Push-in wire clamp for a terminal block, 2,000,000 a year. It presses a wire of 0.2 to 2.5 mm², up to 2.2 mm across, against a copper face, and must hold it against a 50 N upward pull.

Datum: axis of a fixed 2.3 mm boss that carries the part; x toward the wire, z up.

- Copper contact face: vertical, at x = 7.7. The wire comes down along it. With no wire, the clamp rests on this face.
- Copper stop for the reaction: a face at x = 0.5 that looks toward the wire, 1.4 mm wide, top at z = -7.8. The floor is at z = -9.9.
- Release button: its rounded nose comes down at x = 3.5, from z = -1.6 to -3.4, and must open the full gap.
- Room: 4.4 mm wide, but only 3.0 mm past x = 4.8; 1.65 mm behind the boss axis and 1.7 mm above it.
- Indoor cabinet air.

The boss, the stop below it and the contact face beside it suggest a strip folded once, with one leg for each face. I use 301 stainless spring strip, 0.28 mm thick, blanked and formed. The loop's inner radius is 1.45 mm, about five times the thickness, and lies loosely round the boss.

To clear the wire, the clamping leg swings 24 degrees and opens 2.4 mm. The loop is formed 3 degrees more open than drawn, so that the clamp presses on the copper face even without a wire. If the 5 mm loop bent alone, these 27 degrees would mean about 2,500 MPa, more than the tempered strip's 1,600. So the legs must bend as well. Both taper from 4.2 mm at the loop, to 2.4 mm on the support leg and 2.8 mm on the clamping leg, which evens the stress and lets the latter into the 3.0 mm space.

The support leg kinks, then runs straight down and laps the stop by 1 mm. The clamping leg bends out under the button's nose and ends at 40 degrees downward, so its cut edge meets the wire. That edge must bite, since friction alone won't hold 50 N.

The part in FreeCAD (millimetres):

```python
"""Clamp spring. Origin: the centre of its loop, 0.2 toward the wire from the boss's axis and 0.1 below it.
Drawn as fitted, with its edge on the copper contact face; the loop is formed 3 degrees more open.
Places among the constants are the terminal block's, where the boss's axis is at x = 12.1, z = 26.8."""

import FreeCAD as App
import Part
from FreeCAD import Vector
from math import cos, degrees, radians, sin

HEIGHT = 35.3
BAR_T = 0.8
BAR_Z = 16.1
CONTACT_X = 19.8
LUG_X = 11.8
LOOP_X, LOOP_Z = 12.3, 26.7
SPRING_T, SPRING_W, SPRING_R = 0.28, 4.2, 1.45
TAIL_W, TAIL_TAPER = 2.4, (23.9, 27.6)
TONGUE_W, TONGUE_TAPER = 2.8, (26.9, 28)
SUPPORT_END, SUPPORT_LEAN, KINK_R = 18, 19, 3  # under its kink the support leg runs straight down along the copper stop
KNEE_L, KNEE_SLOPE = 2.1, 70
LEG_L, LEG_SLOPE = 2.2, 11
TIP_SLOPE = 40


def left(corners):
    """The same corners mirrored across the strip's width, in reverse order."""
    return [(-x, *rest) for x, *rest in reversed(corners)]


def along(angle):
    return Vector(cos(radians(angle)), 0, sin(radians(angle)))


def arc(centre, radius, start, end):
    """An arc in the XZ plane between two angles."""
    points = [centre + along(angle) * radius for angle in (start, (start + end) / 2, end)]
    return Part.Arc(*points).toShape()


def bend(corner, radius, before, after):
    """The arc that rounds a corner, from the line's direction before it to the one after it."""
    side = 90 if after > before else -90
    centre = corner + along((before + after) / 2 + side) * (radius / cos(radians((after - before) / 2)))
    return arc(centre, radius, before - side, after - side)


def spring_line():
    """The strip's middle line about the loop's centre, from the support leg's end to the clamping edge,
    as two legs of the same length."""
    r = SPRING_R + SPRING_T / 2
    back, brow = along(180 + SUPPORT_LEAN) * r, along(90 - KNEE_SLOPE) * r
    support_x = LUG_X + BAR_T + SPRING_T / 2 - LOOP_X
    kink = back + along(SUPPORT_LEAN - 90) * ((support_x - back.x) / sin(radians(SUPPORT_LEAN)))
    knee = brow + along(-KNEE_SLOPE) * KNEE_L
    wrist = knee + along(-LEG_SLOPE) * LEG_L
    tip_x = CONTACT_X - LOOP_X - SPRING_T / 2 * sin(radians(TIP_SLOPE))
    tip = wrist + along(-TIP_SLOPE) * ((tip_x - wrist.x) / cos(radians(TIP_SLOPE)))

    kink_arc = bend(kink, KINK_R, 90, 90 + SUPPORT_LEAN)
    knee_arc = bend(knee, r, -KNEE_SLOPE, -LEG_SLOPE)
    wrist_arc = bend(wrist, r, -LEG_SLOPE, -TIP_SLOPE)
    tail = [
        Part.makeLine(Vector(support_x, 0, SUPPORT_END - LOOP_Z), kink_arc.Vertexes[0].Point),
        kink_arc,
        Part.makeLine(kink_arc.Vertexes[-1].Point, back),
    ]
    tongue = [
        Part.makeLine(brow, knee_arc.Vertexes[0].Point),
        knee_arc,
        Part.makeLine(knee_arc.Vertexes[-1].Point, wrist_arc.Vertexes[0].Point),
        wrist_arc,
        Part.makeLine(wrist_arc.Vertexes[-1].Point, tip),
    ]

    # the loop is shared out so that the legs come out equally long
    start, end = 180 + SUPPORT_LEAN, 90 - KNEE_SLOPE
    surplus = sum(e.Length for e in tongue) - sum(e.Length for e in tail)
    middle = (start + end) / 2 - degrees(surplus / 2 / r)
    return tail + [arc(Vector(), r, start, middle)], [arc(Vector(), r, middle, end)] + tongue


def trace(leg):
    """The face of the strip's thickness along a leg of its middle line."""
    sides = []
    for offset in (-SPRING_T / 2, SPRING_T / 2):
        side = []
        for edge in leg:
            first, last = edge.ParameterRange
            a, b, c = [
                edge.valueAt(p) + edge.tangentAt(p).cross(Vector(0, 1, 0)) * offset
                for p in (first, (first + last) / 2, last)
            ]
            if isinstance(edge.Curve, Part.Circle):
                side.append(Part.Arc(a, b, c).toShape())
            else:
                side.append(Part.makeLine(a, c))
        sides.append(side)
    one, other = sides
    end = Part.makeLine(one[-1].Vertexes[-1].Point, other[-1].Vertexes[-1].Point)
    start = Part.makeLine(other[0].Vertexes[0].Point, one[0].Vertexes[0].Point)
    return Part.Face(Part.Wire(one + [end] + other[::-1] + [start]))


tail, tongue = spring_line()
legs = []
for leg, width, (narrow, wide) in ((tail, TAIL_W, TAIL_TAPER), (tongue, TONGUE_W, TONGUE_TAPER)):
    edge = [(width / 2, BAR_Z), (width / 2, narrow), (SPRING_W / 2, wide), (SPRING_W / 2, HEIGHT)]
    strip = trace(leg).translated(Vector(0, -SPRING_W, 0)).extrude(Vector(0, 2 * SPRING_W, 0))
    corners = [Vector(-LOOP_X, y, z - LOOP_Z) for y, z in edge + left(edge)]
    outline = Part.Face(Part.makePolygon(corners + corners[:1])).extrude(Vector(2 * LOOP_X, 0, 0))
    legs.append(strip.common(outline))

result = legs[0].fuse(legs[1]).removeSplitter()
Part.show(result)
```
